Design the base tray of a window-cleaning robot, 100,000 a year; the datum is the middle of its underside, Z away from the glass, in mm. Discs turn below it at X ±66.5, sucking air through 30 mm openings, their seals rubbing the underside to radius 22.5; a deck at Z 9 roofs the duct between them on a 2 mm gasket squeezed 0.7, with 2.6 screws at ±(58.5,27), ±(91.5,14), ±(82.5,-44.3), (±18,±32), 2.2 screws at (-113.6,±11.8) and 3 mm locating holes at ±(30,-23.5). The shell, 243 x 115, waist 105, meets the rim through a trim band at Z 12 and is screwed from below with 2.6 screws at Z 34 on (105,14), (29,±38), (-29,38), (-93,-35), (-105,-14); spray heads (10 mm noses at (0,±40), flanges at Z 6.5, 2.2 screws at X ±15), a rubber pump block 12.6 x 16.6 at (-74,-41.5) and a 5 mm rope pin at (-112.5,0), half its 400 N pull toward -X taken by the deck, complete it, and leaked water must drain at the -X end.

So many fixed points in one tray call for a moulding, and I use ABS, which stays flat and takes thread-forming screws. The floor is 2.2 mm thick and smooth underneath where the seals rub.

An oval wall, 2 mm thick at its foot, makes a duct 34 mm wide round both openings. It ends at Z 7.7, which leaves 1.3 mm for the squeezed gasket; the screw bosses reach Z 9 and set that squeeze.

Six pillars, 8.4 mm across at the top, rise to Z 34 for the shell. They are bored 5.6 mm from below, so a short screw's head sits deep inside under a 2 mm shoulder. A pocket of 12 x 16 mm grips the pump's block.

The rope runs in a U-shaped channel, open at the end, round its pin. The pin's hole is 2.7 mm deep in a raised collar. Allowing for its lead-in and a 0.5 mm chamfer on the pin, 200 N on 1.9 x 5 mm of wall gives 21 MPa. Two 2.5 mm holes at X -109 drain the tray.

The model, in build123d:

```python
"""Chassis. Z is measured from the glass here: the underside, the brief's Z 0, lies at Z 16."""

import functools
import math
from build123d import *

DISC_X = 66.5  # each disc's axis from the middle
FULLNESS = 2.25  # of the body's ends; 2 is an ellipse
RIM = (52.5, 57.4, 121.5, 1.8)
TRIM_Z = 28
WALL, THIN, RIB_T, DRAFT, PIN_DRAFT = 2.2, 1.6, 1.5, 1, 0.7
LAP = 2  # thickness under a screw's head
BIG_PILOT = 2.1
BIG_CLEAR = 2.9
BIG_BOSS = 5.4
SMALL_PILOT = 1.8
SMALL_BOSS = 4.6
FLOOR_Z = 16  # underside of the chassis
FLOOR_TOP = FLOOR_Z + WALL
TRAY = [(FLOOR_Z, 5), (18, 3), (22, 1.7), (TRIM_Z, 0.9)]  # height, set in from the rim
TRAY_ROOM = [(FLOOR_TOP, 5.4), (22, 3.9), (TRIM_Z, 2.9)]
DECK_Z = 25
DECK_TOP = 27
DUCT_R, DUCT_WALL, PORT_R = 17, 2, 15
GASKET_T = 2
GASKET_SQUEEZE = 0.7
PEGS, PEG_D = [(-30, 23.5), (30, -23.5)], 3  # locate the duct cover
PILLARS = [(105, 14), (29, 38), (29, -38), (-29, 38), (-93, -35), (-105, -14)]  # shell screws
PILLAR_Z = 50
PILLAR_D = 8.4
PILLAR_BORE = 5.6
ROPE_X, ROPE_PIN, ROPE_PIN_Z = -112.5, (5, 10), 17.1  # anchor of the safety rope, for a jerk of 400 N
ROPE_WAY, ROPE_SILL, ROPE_FLARE = 6.5, 18.5, 2  # a U-channel leads the rope's end round the pin and out again
ROPE_LIP = (-119.1, 2)  # the sill's end along X, and its radius
ROPE_COLLAR = 1.3
ROPE_PLAY = 0.2
ROPE_SCREWS = [(-113.6, 11.8), (-113.6, -11.8)]
ROPE_R = ROPE_PIN[0] / 2 + ROPE_WAY
DRAINS, DRAIN_D = [(-109, 21.5), (-109, -21.5)], 2.5  # at the tray's lowest end
BOX_SCREWS = [(-8, 27), (25, 14), (16, -44.3)]
BLOWER_SCREWS = [(x, y) for x in (18, -18) for y in (32, -32)]
PUMP_Y = -41.5
CRADLE_X = -74
CRADLE = (12, 16)
SPRAY_Y = 40
SPRAY_NOSE = 10
SPRAY_SCREWS = 15
SPRAY_FLANGE_Z = 22.5
NEAR, FAR = -1, 1
SIDES = (NEAR, FAR)


def drive(side, u, v):
    """Where a point lies that is u outward from a disc's axis and v across; the two sides are half a turn apart."""
    return side * (DISC_X + u), side * v


BOX_SCREW_PLACES = [drive(side, *p) for side in SIDES for p in BOX_SCREWS]
SPRAY_SCREW_PLACES = [(x, y) for y in (-SPRAY_Y, SPRAY_Y) for x in (-SPRAY_SCREWS, SPRAY_SCREWS)]


def post(d, root, tip, mode=Mode.ADD, draft=DRAFT):
    """A drafted round, d across at its tip; subtracted, a cored hole with its mouth at root."""
    plane, high = Plane((0, 0, root), z_dir=(0, 0, tip - root)), abs(tip - root)
    add(Solid.make_cone(d / 2 + high * math.tan(math.radians(draft)), d / 2, high, plane), mode=mode)


def rod(d, start, end, mode=Mode.ADD):
    """A plain round along Z."""
    add(Solid.make_cylinder(d / 2, abs(end - start), Plane((0, 0, min(start, end)))), mode=mode)


def hole(d, mouth, floor, lead=0.0):
    """A plain hole along Z, with a lead-in at its mouth."""
    rod(d, mouth, floor, Mode.SUBTRACT)
    if lead:
        post(d, mouth, mouth + math.copysign(lead, floor - mouth), Mode.SUBTRACT, 45)


def pilot(d, mouth, floor):
    """A cored hole for a thread-forming screw, d across half way down, with a lead-in."""
    post(d - abs(floor - mouth) * math.tan(math.radians(PIN_DRAFT)), mouth, floor, Mode.SUBTRACT, PIN_DRAFT)
    post(d, mouth, mouth + math.copysign(0.35, floor - mouth), Mode.SUBTRACT, 45)


def rib(a, b, thick, root, tip, mode=Mode.ADD, draft=DRAFT):
    """A drafted rib from a to b, that thick at its root."""
    a, b = Vector(*a, root), Vector(*b, root)
    foot = Face.make_rect((b - a).length, thick, Plane((a + b) / 2, x_dir=b - a, z_dir=(0, 0, tip - root)))
    extrude(foot, abs(tip - root), taper=draft, mode=mode)


def polar(r, degrees):
    return r * math.cos(math.radians(degrees)), r * math.sin(math.radians(degrees))


def half_width(shape, x):
    """Half the width of an outline between the discs' axes."""
    waist, lobe, _, flat = shape
    return waist + (lobe - waist) * math.sin(math.pi / 2 * min(abs(x) / DISC_X, 1)) ** (2 * flat)


def plan(shape, inset=0.0):
    """Points all round a waisted outline."""
    quarter = [(DISC_X * k / 6, half_width(shape, DISC_X * k / 6) - inset) for k in range(6)]
    for k in range(9):
        c, s = polar(1, 90 * k / 8)
        r = (abs(c) ** FULLNESS + s**FULLNESS) ** (-1 / FULLNESS)
        quarter.append((DISC_X + (shape[2] - inset - DISC_X) * r * s, (shape[1] - inset) * r * c))
    half = quarter + [(x, -y) for x, y in quarter[-2::-1]]
    return half + [(-x, y) for x, y in half[-2:0:-1]]


def loop(points):
    """A smooth closed line, as two halves that meet at the waist."""
    points, n = [Vector(p) for p in points], len(points) // 2
    way = Vector(points[1].X, 0, 0)
    halves = [Edge.make_spline(half, [way * s, way * -s], parameters=list(range(n + 1)), scale=False) for half, s in ((points[: n + 1], 1), (points[n:] + points[:1], -1))]
    return Wire(halves)


def waisted(rows, ruled=False):
    """A loft through (height, outline, inset) rows."""
    return Solid.make_loft([loop([(x, y, z) for x, y in plan(shape, inset)]) for z, shape, inset in rows], ruled)


def rope_outline(r, z, flare=0.0):
    """A U round the rope's pin, open toward -X."""
    wall = TRAY_ROOM[1][1] - RIM[2] + 0.5
    with BuildSketch(Plane.XY.offset(z)) as outline:
        with BuildLine():
            ThreePointArc((ROPE_X, -r), (ROPE_X + r, 0), (ROPE_X, r))
            side = [(ROPE_X, r), (wall, r), (-RIM[2] - 1, r + flare)]
            Polyline(*side, *[(x, -y) for x, y in side[::-1]])
        make_face()
    return outline.sketch


@functools.cache
def rope_channel():
    with BuildPart() as channel:
        extrude(rope_outline(ROPE_R, FLOOR_Z, ROPE_FLARE), TRIM_Z + 1 - FLOOR_Z, dir=(0, 0, 1), taper=-DRAFT)
        with BuildSketch(Plane.XZ) as sill:  # rounded where the rope leaves
            with Locations((ROPE_LIP[0], ROPE_SILL)):
                Rectangle(3 * ROPE_R, 3 * ROPE_LIP[1], align=(Align.MIN, Align.MAX))
            fillet(sill.vertices().group_by(Axis.Y)[-1].sort_by(Axis.X)[0], ROPE_LIP[1])
        extrude(amount=2 * ROPE_R, both=True, mode=Mode.SUBTRACT)
    return channel.part


rib_top, cradle_top = DECK_Z - GASKET_T + GASKET_SQUEEZE, DECK_Z - 0.5
with BuildPart() as anchor:
    extrude(rope_outline(ROPE_R + THIN + 0.2, FLOOR_TOP - 0.5, 0.1), DECK_Z - FLOOR_TOP + 0.5, dir=(0, 0, 1), taper=DRAFT)
    for x, y in ROPE_SCREWS:
        rib((x, y), (-RIM[2], y), SMALL_BOSS - 0.6, FLOOR_TOP - 0.5, DECK_Z - 2)
    add(waisted([(z, RIM, inset + 1) for z, inset in TRAY]), mode=Mode.INTERSECT)
with BuildPart() as chassis:
    add(waisted([(z, RIM, inset) for z, inset in TRAY]))
    add(waisted([(z, RIM, inset) for z, inset in TRAY_ROOM]), mode=Mode.SUBTRACT)
    with BuildSketch(Plane.XY.offset(FLOOR_TOP)):
        SlotCenterToCenter(2 * DISC_X, 2 * (DUCT_R + DUCT_WALL))
    extrude(amount=rib_top - FLOOR_TOP, taper=DRAFT)
    with BuildSketch(Plane.XY.offset(FLOOR_TOP)):
        SlotCenterToCenter(2 * DISC_X, 2 * DUCT_R)
    extrude(amount=rib_top - FLOOR_TOP, taper=-DRAFT, mode=Mode.SUBTRACT)
    for side in SIDES:  # ribs fan out from the duct under each end
        for angle in (-125, -65, -30, 45, 75, 120):
            if (side, angle) not in ((NEAR, 75), (NEAR, 120)):
                rib(drive(side, *polar(DUCT_R + 1, angle)) if abs(angle) < 90 else drive(side, -10, math.copysign(DUCT_R + 1, angle)), drive(side, *polar(48, angle)), RIB_T - 0.2, FLOOR_TOP, FLOOR_TOP + 2.8)
    with Locations(*BOX_SCREW_PLACES, *BLOWER_SCREWS):
        post(BIG_BOSS, FLOOR_TOP, DECK_Z)
        pilot(BIG_PILOT, DECK_Z, FLOOR_TOP - 0.5)
    with Locations(*PEGS):
        post(PEG_D + 1, FLOOR_TOP, DECK_Z)
        post(PEG_D - 0.3, DECK_Z, DECK_TOP, draft=3)
    with Locations(*PILLARS):
        post(PILLAR_D, FLOOR_TOP, PILLAR_Z, draft=0.6)
        post(PILLAR_BORE, FLOOR_Z, PILLAR_Z - LAP, Mode.SUBTRACT, 0.6)
        hole(BIG_CLEAR, PILLAR_Z - LAP, PILLAR_Z)
    with Locations(*SPRAY_SCREW_PLACES):
        post(SMALL_BOSS, FLOOR_TOP, SPRAY_FLANGE_Z)
        pilot(SMALL_PILOT, SPRAY_FLANGE_Z, FLOOR_Z + 1)
    with Locations((0, SPRAY_Y), (0, -SPRAY_Y)):
        hole(SPRAY_NOSE + 0.3, FLOOR_TOP, FLOOR_Z, 0.4)
    with Locations((DISC_X, 0), (-DISC_X, 0)):
        hole(2 * PORT_R, FLOOR_Z, FLOOR_TOP, 0.5)
    near, far, inner = CRADLE_X + (CRADLE[0] + RIB_T) / 2, CRADLE_X - (CRADLE[0] + RIB_T) / 2, PUMP_Y + (CRADLE[1] + RIB_T) / 2
    outer = PUMP_Y - (CRADLE[1] + RIB_T) / 2
    for a, b in (((near, inner), (near, outer)), ((far, inner), (far, outer)), ((near + RIB_T / 2, inner), (far - RIB_T / 2, inner)), ((near + RIB_T / 2, outer), (far - RIB_T / 2, outer))):
        rib(a, b, RIB_T, FLOOR_Z + 1.5, cradle_top - 1.5)  # pocket of the pump's cradle
    add(anchor.part)
    with Locations(*ROPE_SCREWS):
        post(SMALL_BOSS, FLOOR_TOP, DECK_Z)
        pilot(SMALL_PILOT, DECK_Z, FLOOR_TOP)
    add(rope_channel(), mode=Mode.SUBTRACT)
    with Locations((ROPE_X, 0)):
        post(ROPE_PIN[0] + 1.6, ROPE_SILL, ROPE_SILL + ROPE_COLLAR, draft=40)
        hole(ROPE_PIN[0] + ROPE_PLAY, ROPE_SILL + ROPE_COLLAR, ROPE_PIN_Z, 0.3)
    with Locations(*DRAINS):
        hole(DRAIN_D, FLOOR_Z, FLOOR_TOP + 0.5)

result = chassis.part
```
